- Job: roof of a hexagonal drone body. With the floor 35 mm below, it holds six arms against thrust.
- Measured from the body's centre, arm 1 along x and the nose toward -y.
- Arm blocks underneath have M3 threads at radii 143.5 and 172.5, 12.5 mm either side of each arm line, every 60°.
- Two leg plugs underneath have M3 threads at (±94, ±12.5).
- Walls 2 mm thick stand 146 from centre, with 10 mm tabs at ±47 along each side.
- A flush, removable hatch sits in this plate on its own supports. Its corners are at (±58.2, ±86.2), joined by arcs through (±50.7, 0) and (0, ±79.7), with 7.2 mm corner radii.
- Users may add three antenna masts on M3 screws, and straps.
- The pilot must see which way is forward.
- Each arm pushes inward with 350 N. A landing adds 390 N at each leg plug.
- 300 a year, for outdoor use, as light as possible.

Thrust pushes this plate inward at its six corners, so it works in its own plane. A 2 mm quasi-isotropic carbon-epoxy sheet sees 350 / (35.6 × 2) = 5 MPa between the screw holes of each 42 mm ear. It is routed, which gives the hatch opening and all the slots in one clamping.

The body is 300 mm across flats, and the ears reach radius 178 to cover the outer screws. The opening follows the hatch with a 1.6 mm gap all round, so the hatch lifts out without rubbing.

Outside the opening, material is removed where no screw needs it: four 18 x 24 mm windows, two ovals, three strap slots on each side and four narrow slots at the nose. Three mast patterns sit between arms at radius 130, each a 9 mm hole with four diagonal M3 slots. An arrow cut through at the nose shows the direction and can't wear off.

CAD program (CadQuery, mm):

```python
"""Top plate."""

from math import cos, radians, sin
import cadquery as cq

ARMS = 6
SHEET = 2  # carbon plate
M3_CLEAR = 3.2
BODY_APOTHEM = 150
EAR_END, EAR_W, EAR_R = 178, 42, 5
CHEEK_SCREW_R = (143.5, 172.5)
WALL_APOTHEM = 146
TAB_AT, TAB_W, TAB_PLAY = 47, 10, 0.25
WINDOW_W, WINDOW_L, WINDOW_AT = 18, 24, ((80, 45), (75, -42))
SIDE_SLOT_X, SIDE_SLOT_L, STRAP_SLOT_W = (64, 74, 84), 43, 4.5
NOSE_SLOT_Y, NOSE_SLOT_L, NOSE_SLOT_W = (-100, -108, -116, -124), 83, 2.6
OVAL_L, OVAL_W, OVAL_AT = 40, 17, (37, 108)
MAST_R, MAST_ANGLES, MAST_HOLE, MAST_SLOT = 130, (90, 210, 330), 9, (8.5, 15)
ARROW_L, ARROW_SHAFT, ARROW_HEAD = 14, 4, 7
TOP_ARROW_Y = -140
DECK_W, DECK_L, DECK_WAIST_W, DECK_WAIST_L, DECK_R = 118, 174, 103, 161, 8
HATCH_GAP = 1.6
CHEEK_T = 5
CHEEK_GAP = 20
PLUG_SCREW_AT = (94, 12.5)
CHEEK_Y = (CHEEK_GAP + CHEEK_T) / 2
SIDES = (-1, 1)


def four(x, y):
    return [(i * x, j * y) for i in SIDES for j in SIDES]


def turned(x, y, angle):
    a = radians(angle)
    return x * cos(a) - y * sin(a), x * sin(a) + y * cos(a)


CHEEK_HOLES = [turned(r, s * CHEEK_Y, 360 / ARMS * k) for k in range(ARMS) for r in CHEEK_SCREW_R for s in SIDES]
PLUG_HOLES = four(*PLUG_SCREW_AT)


def body():
    """The hexagon with its six ears and the slots for the walls' tabs."""
    ears = (
        cq.Workplane("XY")
        .polarArray(EAR_END - EAR_W / 2, 0, 360, ARMS)
        .rect(EAR_W, EAR_W)
        .extrude(SHEET)
        .edges("|Z")
        .fillet(EAR_R)
    )
    hexagon = cq.Workplane("XY").polygon(ARMS, 2 * BODY_APOTHEM / cos(radians(180 / ARMS))).extrude(SHEET)
    outline = hexagon.union(ears)
    for k in range(ARMS):
        slots = (
            cq.Workplane("XY")
            .transformed(rotate=(0, 0, 30 + 360 / ARMS * k))
            .pushPoints([(WALL_APOTHEM, s * TAB_AT) for s in SIDES])
            .slot2D(TAB_W + SHEET + 2 * TAB_PLAY, SHEET + TAB_PLAY, 90)
            .extrude(SHEET)
        )
        outline = outline.cut(slots)
    return outline


def waisted(grow=0):
    """The line midway between the hatch and the edge of its opening, moved outward by grow."""
    x, y = DECK_W / 2 + grow, DECK_L / 2 + grow
    waist_x, waist_y = DECK_WAIST_W / 2 + grow, DECK_WAIST_L / 2 + grow
    return (
        cq.Workplane("XY")
        .moveTo(x, -y)
        .threePointArc((waist_x, 0), (x, y))
        .threePointArc((0, waist_y), (-x, y))
        .threePointArc((-waist_x, 0), (-x, -y))
        .threePointArc((0, -waist_y), (x, -y))
        .close()
        .extrude(SHEET)
        .edges("|Z")
        .fillet(DECK_R + grow)
    )


def mast_foot(angle):
    """A mast's hole and four diagonal M3 slots between two radii."""
    near, far = MAST_SLOT
    return (
        cq.Workplane("XY")
        .transformed(rotate=(0, 0, angle))
        .center(MAST_R, 0)
        .circle(MAST_HOLE / 2)
        .polarArray((near + far) / 2, 45, 360, 4)
        .slot2D(far - near + M3_CLEAR, M3_CLEAR)
        .extrude(SHEET)
    )


def arrow():
    """The cut-out that points to the nose."""
    a, s, h, r = ARROW_L / 2, ARROW_SHAFT / 2, ARROW_HEAD / 2 + 1, 0.8
    return (
        cq.Workplane("XY")
        .polyline([(0, -a - 1), (h + 1, -a + h), (s, -a + h), (s, a), (-s, a), (-s, -a + h), (-h - 1, -a + h)])
        .close()
        .extrude(SHEET)
        .edges("|Z")
        .edges("<Y or >Y or <X or >X")
        .fillet(r)
    )


windows = (
    cq.Workplane("XY")
    .pushPoints([(s * x, y) for x, y in WINDOW_AT for s in SIDES])
    .rect(WINDOW_W, WINDOW_L)
    .extrude(SHEET)
    .edges("|Z")
    .fillet(0.8)
)

plate = (
    body()
    .cut(waisted(HATCH_GAP / 2))
    .cut(windows)
    .cut(arrow().translate((0, TOP_ARROW_Y, 0)))
)
for angle in MAST_ANGLES:
    plate = plate.cut(mast_foot(angle))

side_slots = (
    cq.Workplane("XY")
    .pushPoints([(s * x, 0) for x in SIDE_SLOT_X for s in SIDES])
    .slot2D(SIDE_SLOT_L, STRAP_SLOT_W, 90)
    .extrude(SHEET)
)
nose_slots = (
    cq.Workplane("XY")
    .pushPoints([(0, y) for y in NOSE_SLOT_Y])
    .slot2D(NOSE_SLOT_L, NOSE_SLOT_W)
    .extrude(SHEET)
)
ovals = (
    cq.Workplane("XY")
    .pushPoints([(s * OVAL_AT[0], OVAL_AT[1]) for s in SIDES])
    .ellipse(OVAL_L / 2, OVAL_W / 2)
    .extrude(SHEET)
)
screw_holes = (
    cq.Workplane("XY")
    .pushPoints(CHEEK_HOLES + PLUG_HOLES)
    .circle(M3_CLEAR / 2)
    .extrude(SHEET)
)

result = plate.cut(side_slots).cut(nose_slots).cut(ovals).cut(screw_holes)
```
